A cover for the bridge's left upright hides the rising cables and has a 6 kg control cabinet hung against its outside. From the upright's outer face, its front edge at the deck (from about 205 up this edge lies 5.3 further forward) and the deck's top: four pillars with M5 threads end 8 out, at 16 and 88 back, 20 and 310 up; a 60 mm square motor, centred 40.5 back and 253 up, sticks out 39.5, with plugs to 81.5 back; cables cross into the cabinet 107 to 120 back, at 42 to 60 and, with the motor's own, at 224 to 281 up. An inner panel, its flanges' outer faces 6.8 before and 130.8 behind the front edge, takes M4 screws 17 inboard, at 40 and 167 up. The deck ends 10 inboard, a lower cover's top lies 15 below it, and the beam's cover ends 27.3 inboard, its top 323.2 up; 150 a year.

The upright carries the loads, so this can be thin: 1.21 mm DC01 steel, laser-cut, folded into a channel closed at the top, and powder-coated. Its outer wall lies on the four pillars, and the cabinet's screws pass through both sheets into them. The cabinet's weight thus goes to the upright and doesn't bend the cover.

Front and rear walls reach 36.2 mm inward over the inner panel's flanges and are screwed to them, which makes a closed duct for the cables. They step back at the deck, so the outer wall runs on below it to 0.3 mm above the lower cover. The top is level with the beam's.

The motor reaches past the outer wall, so the upper window, 121 × 74 mm, lets it, its plugs and the upper cables into the cabinet. A second window of 25 × 50 mm passes the lower cables. Both have 6 mm corners for an edge grommet.

The model, in CadQuery:

```python
"""Left column. The brief's datum lies at x -255, y 428, z 180; outward is -x, back +y and up +z."""

import cadquery as cq

THIN = 1.21  # steel gauge
BEND_R = 1.3  # inside radius
THIN_R = THIN + BEND_R  # outside radius
SEAM = 0.3  # gap where two sheets meet
CLEAR = {4: 4.5, 5: 5.5}
PILLAR = 11
SHORT_PILLAR = 8
BASE_W = 490
DECK_Z = 180
SIDE_Z = (54, 165)
BED_L = 490
BED_W = 116
X_Z = 433
UPRIGHT_WALL = 10
UPRIGHT_OUT = BED_L / 2 + UPRIGHT_WALL
COLUMN_SCREW_Y, COLUMN_SCREW_Z = (444, 516), (200, 490)
COLUMN_IN, COLUMN_OUT, COLUMN_Y = 228, UPRIGHT_OUT + SHORT_PILLAR + THIN, (420, 560)
PANEL_SCREW_X = 238
PANEL_SCREW_Z = (220, 347)
BEAM_TOP = X_Z + BED_W / 2 + PILLAR + THIN
CABLE_WINDOW_R = 6
CABINET_WINDOWS = [((432, 553), (396, 470)), ((528, 553), (212, 262))]


def block(x, y, z):
    size = [b - a for a, b in (x, y, z)]
    return cq.Workplane("XY").box(*size, centered=False).translate((x[0], y[0], z[0]))


def make_left_column():
    front, rear = COLUMN_Y
    low, high = SIDE_Z[1] + SEAM, BEAM_TOP - THIN_R
    outer, inner = (-COLUMN_OUT, -COLUMN_IN), (-COLUMN_OUT + THIN, -COLUMN_IN)
    ear = (-COLUMN_OUT + THIN_R + THIN, -COLUMN_IN)

    # outer panel with its front and rear flanges
    cover = (
        block(outer, COLUMN_Y, (low, high))
        .edges("|Z and <X").fillet(THIN_R)
        .cut(block(inner, (front + THIN, rear - THIN), (low, high)).edges("|Z and <X").fillet(BEND_R))
    )

    # top flange, bent from the same panel
    width = (front + THIN_R, rear - THIN_R)
    top = (
        block(outer, width, (low, BEAM_TOP))
        .edges(">Z and <X").fillet(THIN_R)
        .cut(block(inner, width, (low, BEAM_TOP - THIN)).edges(">Z and <X").fillet(BEND_R))
    )
    cover = cover.union(top)

    # ears that close the top corners
    for y in ((front, front + THIN), (rear - THIN, rear)):
        cover = cover.union(block(ear, y, (high, BEAM_TOP)))
    cover = cover.union(block(ear, (width[0] - 1, width[1] + 1), (BEAM_TOP - THIN, BEAM_TOP)))

    # steps over the deck
    cover = cover.cut(block((-BASE_W / 2 - SEAM, -COLUMN_IN), COLUMN_Y, (low, DECK_Z + SEAM)))

    panel_screws = (
        cq.Workplane("XZ", origin=(0, rear, 0))
        .pushPoints([(-PANEL_SCREW_X, z) for z in PANEL_SCREW_Z])
        .circle(CLEAR[4] / 2)
        .extrude(rear - front)
    )
    column_screws = (
        cq.Workplane("YZ", origin=(-COLUMN_OUT, 0, 0))
        .pushPoints([(y, z) for y in COLUMN_SCREW_Y for z in COLUMN_SCREW_Z])
        .circle(CLEAR[5] / 2)
        .extrude(THIN)
    )
    cover = cover.cut(panel_screws).cut(column_screws)

    for y, z in CABINET_WINDOWS:
        window = block((-COLUMN_OUT, -COLUMN_OUT + THIN), y, z).edges("|X").fillet(CABLE_WINDOW_R)
        cover = cover.cut(window)
    return cover


result = make_left_column()
```
